The body of a glazing machine slides sideways on its front axle. One of these on each side carries the body on the axle. Distances are from the machine's centreline.

- Cheek plate to fix to: 12 mm thick, from 108 to 120 mm.
- Bronze bush, pressed in from outside: 70 mm outside diameter, 58 mm long, with an 84 mm flange. Flange and wiper take up 15 mm beyond the housing.
- The bush's grease groove lies 27 mm from its flange seat and is fed by an M6 nipple on top, outside the cheek.
- At full side shift, a hub on the axle comes out to 100 mm on the inside, and the wheel's hub comes in to 202 mm on the outside.
- Load: up to 20 kN upright.
- Both bushes must line up.
- 400 a year; water and grit from the wheels.

Between the two moving hubs there is room from 100 mm to 187 mm, once flange and wiper are allowed for. A 60 mm long housing from 105 to 165 mm stays clear of both and covers the whole bush.

It is a plain turned S355 ring, 90 mm outside and, once bored, 70 inside, pushed through the cheek and welded. Most of it stands outside, so the load's middle lies about 22 mm from the cheek's. That makes 20 kN x 22 mm = 0.44 kN m, only 10 N/mm² in this section.

An M6 hole for the nipple sits 27 mm from the outer end, over the bush's groove and 18 mm outside the cheek, where a grease gun reaches it.

Welding pulls the two housings out of line, so both are bored in one pass afterwards. A ring turned to 70 mm beforehand would leave nothing to cut, so each is turned to 66 mm before welding, which leaves 2 mm a side for boring to 70 mm. The program draws the finished bore. Chamfers of 1 mm, cut after boring, lead the bushes in.

CAD program (build123d, mm):

```python
"""Axle housing, as finished. z runs outward from its inner end, 105 mm from the machine's centreline; -y is up."""

from math import acos, atan2, cos, degrees, dist, radians, sin, tan
from typing import NamedTuple
from build123d import *

LEAD = 1  # lead-in chamfer
AXLE_BUSH_D = 70  # turned to 66 before welding, then bored in line with the other housing and chamfered
AXLE_HOUSING_D = 90
AXLE_HOUSING_L = 60
AXLE_HOUSING_Y = 165
AXLE_NIPPLE_Y = 138
NIPPLE_WAY = {"mast": 20, "rocker": 270, "bracket": 270, "axle": 270, "link": (145, 35), "lift foot": 110, "lift eye": 90, "tilt eye": 270, "slewing": 45}  # in each piece's own plane


def step(start, length, angle):
    return start[0] + length * cos(radians(angle)), start[1] + length * sin(radians(angle))


def bearing_of(a, b):
    return degrees(atan2(b[1] - a[1], b[0] - a[0]))


class Around(NamedTuple):
    """An outline wraps round this circle."""

    x: float
    y: float
    r: float


def outline(*nodes):
    """A face through corners taken anticlockwise: (x, y) sharp, (x, y, r) rounded, or Around a circle."""
    runs = []
    for a, b in zip(nodes, nodes[1:] + nodes[:1]):
        ra, rb = (n.r if isinstance(n, Around) else 0 for n in (a, b))
        out = bearing_of(a, b) - degrees(acos((ra - rb) / dist(a[:2], b[:2])))
        runs.append([Vector(step(a, ra, out)), Vector(step(b, rb, out))])
    ways = [(end - start).normalized() for start, end in runs]
    edges = []
    for k, node in enumerate(nodes):
        if len(node) == 3:
            if not isinstance(node, Around):
                back = node[2] * tan(radians(ways[k - 1].get_angle(ways[k])) / 2)
                runs[k - 1][1] -= ways[k - 1] * back
                runs[k][0] += ways[k] * back
            edges.append(Edge.make_tangent_arc(runs[k - 1][1], ways[k - 1], runs[k][0]))
    return Face(Wire(edges + [Edge.make_line(*run) for run in runs]))


def turn(*corners, mode=Mode.ADD):
    """Revolves a half section of (radius, z) corners about z."""
    revolve(Plane.XZ * outline(*corners), Axis.Z, mode=mode)


def rod(d, start, end, mode=Mode.ADD):
    """A round bar from point to point."""
    way = Vector(end) - Vector(start)
    add(Solid.make_cylinder(d / 2, way.length, Plane(start, z_dir=way)), mode=mode)


def bore(d, start, end):
    rod(d, start, end, Mode.SUBTRACT)


def radial_hole(d, r, toward, z=0, at=(0, 0)):
    """From the middle of a boss or eye out through its wall."""
    bore(d, (*at, z), (*step(at, r + 1, toward), z))


def sleeve(outer, inner, length, lead=LEAD):
    """A turned tube with all four edges chamfered."""
    a, b = inner / 2, outer / 2
    with BuildPart() as part:
        turn((a + lead, 0), (b - lead, 0), (b, lead), (b, length - lead), (b - lead, length), (a + lead, length), (a, length - lead), (a, lead))
    return part.part


with BuildPart() as part:
    add(sleeve(AXLE_HOUSING_D, AXLE_BUSH_D, AXLE_HOUSING_L))
    radial_hole(6, AXLE_HOUSING_D / 2, NIPPLE_WAY["axle"], AXLE_NIPPLE_Y - AXLE_HOUSING_Y + AXLE_HOUSING_L)

result = part.part
```
